- Carries the two front wheels of a toy car, and turns with them in two frame plates.
- From the car's middle: the plates bear on it at 6 mm each side; each wheel takes in the axle up to 28.5 mm; the tread meets the floor 26.7 mm out.
- A collar pressed on the axle's middle, between the plates, lets it float 4.1 mm to either side.
- Load: 43 N down, shared equally by the plates, when a child presses on the middle of the car's panel. Pressing right above the axle puts 50 N on it, and one plate may carry all of that. It must spring back.
- The holes in plates, wheels and collar will be made to suit the axle, up to 3 mm. A thin axle is wanted, since bearing drag grows with its radius and the drive is very weak.
- Children press the wheels on by hand.
- 10,000 a year, at the lowest cost.

Bending decides the diameter. Under 43 N, at the end of the float, the wheel farther from the frame carries 18.2 N on a 24.8 mm lever, so the moment is 452 N·mm. In 2.2 mm wire that gives about 430 MPa. Hard-drawn C45 yields at 700 MPa or more, so it springs back. Under 50 N the wire sees about 500 MPa. If one plate carries it all, the moment is 50 x 24.8 x 28.6 / 53.4 = 664 N·mm and the stress about 635 MPa, so it still springs back. 2 mm wire would do for the 43 N, at about 580 MPa, but with 50 N on one plate it would see about 850 MPa. That is 150 MPa over the yield counted on, and the axle could stay bent. The thicker wire costs a tenth more drag. The load on one plate is still to be tested.

The holes are to suit this wire: 2.4 mm in the plates, and 2.1 mm where the wheels and collar grip. The rear wheels are the same moulding as the front ones, so the rear axle's designer is asked for 2.2 mm wire too, and the designer of the gear on it for a bore 0.2 mm larger.

The length follows from the wheels: 2 x 28.5 = 57 mm.

It is plain wire, cut to length and plated against rust. With no flats, grooves or shoulders there is nothing to machine but the ends. These get a 0.3 mm chamfer, which guides them into the tight wheel bores and takes off the sharp edge. Drawn wire at 0 to 0.026 mm under size is accurate enough for a press fit.

The part in FreeCAD (millimetres):

```python
"""Front axle, along z from one end. With the float centred, the car's middle is at z = 28.5."""

import FreeCAD as App
import Part
from FreeCAD import Vector

SHAFT_D = 2.2  # springs back from 50 N on one plate; 2 mm wire could stay bent
SHAFT_CHAMFER = 0.3
WHEEL_W = 9
CAR_WIDTH = 60
BORE_FLOOR = 7.5
WHEEL_BACK = CAR_WIDTH / 2 - WHEEL_W
AXLE_LENGTH = 2 * (WHEEL_BACK + BORE_FLOOR)
length = AXLE_LENGTH

shaft = Part.makeCylinder(SHAFT_D / 2, length)
rims = [e for e in shaft.Edges if isinstance(e.Curve, Part.Circle)]
shaft = shaft.makeChamfer(SHAFT_CHAMFER, rims)

result = shaft
Part.show(result)
```
